A crossed roller bearing carries a robot arm on a gear housing. Its outer ring is split at the rollers, and this is the half next to the housing. Depths run from the housing's face toward the arm, in mm.

- Housing: Ø112 face; spigot Ø89.995, ground to match its recess with 0.005 of play, 3 high, with a 0.4 blend at its foot.
- Rollers: 42, Ø6 x 5.8, axes crossed at 45°, on an 81 circle at depth 9.5.
- Rear half: meets this one at depth 9.5. On a 104 circle it brings sixteen M4 screws that go on into the housing, four M3 closing screws reaching 7.7 past the joint, and four 4 mm pins reaching 6 past it. M3 screws and pins alternate every 45°, midway between M4 screws.
- Inner ring: Ø79 beside the rollers.
- Both joints must hold grease; O-rings of 93 x 1.5 are in stock.
- Ratings: 22.5 kN static, 13.5 kN dynamic, 280 N m tilt.
- Yearly need: 3,000.

Rollers need a hard track, while the screw holes need soft, tough metal. 100Cr6 gives both: the ring is turned from tube and drilled soft, then only the raceway is induction hardened. The heat moves the ring by more than the spigot's 0.005 mm of play, so the recess and both flat faces are ground after it, along with the raceway.

The raceway is a 45° cone that opens at the joint face, so a wheel reaches all of it. It ends at Ø82.5, which leaves 1.75 mm to the inner ring.

The recess for the spigot is 3.5 mm deep, so the flat faces meet before the spigot bottoms. A 0.5 mm chamfer clears the blend at its foot. About 2.2 mm of height carries load: 22,500 / (90 × 2.2) = 114 MPa.

Each face has an O-ring groove 1.15 mm deep, which squeezes the cord by 23%. Pin holes are Ø3.99 for 6 mm, then Ø3. The step stops the pin, and the small hole lets air out. They are finished in line with the rear half, and the two stay a pair.

The part in OpenSCAD (millimetres):

```openscad
// Front outer ring. The housing's face lies at Z = 34.5, and +Z points to the arm.

$fn = 96;
RING_FN = 360;
EPS = 0.01;

M3 = [3, 0.5];
EDGE = 0.5;  // chamfer at the mouth of the recess
FINE_EDGE = 0.3;
QUENCH_R = 0.5;  // inside corners of hardened rings
BODY_D = 112;
BODY_END = 34.5;
SPIGOT_D = 90;  // centres the output bearing
SPIGOT_H = 3;
SEAT_UNDER = 0.01;  // comes off the hole, for a press fit
VENT_UNDER = 1;  // the hole runs on this much smaller: it lets the air out and a punch in, and its step stops the dowel
SEAM_Z = 44;
BEARING_SCREWS = 16;  // class 12.9 at 4 N m, with thread locker
BEARING_PCD = 104;
BEARING_HOLE_D = 4.6;
RECESS_DEPTH = SPIGOT_H + 0.5;
ROLLER_PCD = 81;
ROLLER_D = 6;  // picked by grade for a light preload
VEE = ROLLER_D / sqrt(2);  // from a roller's centre to the apex of a groove
OUTER_LAND_D = 82.5;
JOIN_SCREWS = 4;
JOIN_START = 180 / BEARING_SCREWS;
SEAM_DOWELS = 4;
SEAM_DOWEL_START = JOIN_START + 180 / JOIN_SCREWS;
SEAM_DOWEL_D = 4;
SEAM_DOWEL_L = 12;
SEAM_DOWEL_SEAT_D = SEAM_DOWEL_D - SEAT_UNDER;
SEAM_DOWEL_DEPTH = SEAM_DOWEL_L / 2;  // in the front ring
ORING_ID = 93;
ORING_GROOVE_W = 2.1;
ORING_GROOVE_DEPTH = 1.15;  // squeezes the cord by 23%

function circle_angles(count, start = 0) = [for (i = [0 : count - 1]) start + 360 * i / count];

// Holes on a circle, from the face at z toward -Z.
// sink: chamfer at the mouth.
module drill_circle(z, pcd, angles, d, depth, sink = 0) {
    for (a = angles)
        rotate([0, 0, a])
            translate([pcd / 2, 0, z]) {
                translate([0, 0, -depth])
                    cylinder(d = d, h = depth + EPS);
                if (sink > 0)
                    translate([0, 0, -sink])
                        cylinder(r1 = d / 2, r2 = d / 2 + sink + EPS, h = sink + EPS);
            }
}

BEARING_ANGLES = circle_angles(BEARING_SCREWS);
JOIN_ANGLES = circle_angles(JOIN_SCREWS, JOIN_START);
SEAM_DOWEL_ANGLES = circle_angles(SEAM_DOWELS, SEAM_DOWEL_START);

body = BODY_D / 2;
land = OUTER_LAND_D / 2;
apex = ROLLER_PCD / 2 + VEE;
recess = SPIGOT_D / 2;
floor_z = BODY_END + RECESS_DEPTH;
through = SEAM_Z - BODY_END + EPS;

module ring_section() {
    difference() {
        polygon(concat(
            [
                [recess + EDGE, BODY_END],
                [body - FINE_EDGE, BODY_END],
                [body, BODY_END + FINE_EDGE],
                [body, SEAM_Z - FINE_EDGE],
                [body - FINE_EDGE, SEAM_Z],
                [apex, SEAM_Z],
                [land, SEAM_Z - apex + land],
                [land, floor_z]
            ],
            [for (i = [0 : 16]) let (a = 90 - 90 * i / 16)
                [recess - QUENCH_R + QUENCH_R * cos(a), floor_z - QUENCH_R + QUENCH_R * sin(a)]],
            [[recess, BODY_END + EDGE]]
        ));
        // O-ring grooves in both faces
        translate([ORING_ID / 2, BODY_END - EPS])
            square([ORING_GROOVE_W, ORING_GROOVE_DEPTH + EPS]);
        translate([ORING_ID / 2, SEAM_Z - ORING_GROOVE_DEPTH])
            square([ORING_GROOVE_W, ORING_GROOVE_DEPTH + EPS]);
    }
}

difference() {
    rotate_extrude($fn = RING_FN)
        ring_section();
    drill_circle(SEAM_Z, BEARING_PCD, BEARING_ANGLES, BEARING_HOLE_D, through);
    drill_circle(SEAM_Z, BEARING_PCD, JOIN_ANGLES, M3[0], through, FINE_EDGE);
    drill_circle(SEAM_Z, BEARING_PCD, SEAM_DOWEL_ANGLES, SEAM_DOWEL_SEAT_D, SEAM_DOWEL_DEPTH, FINE_EDGE);
    drill_circle(SEAM_Z, BEARING_PCD, SEAM_DOWEL_ANGLES, SEAM_DOWEL_D - VENT_UNDER, through);
}
```
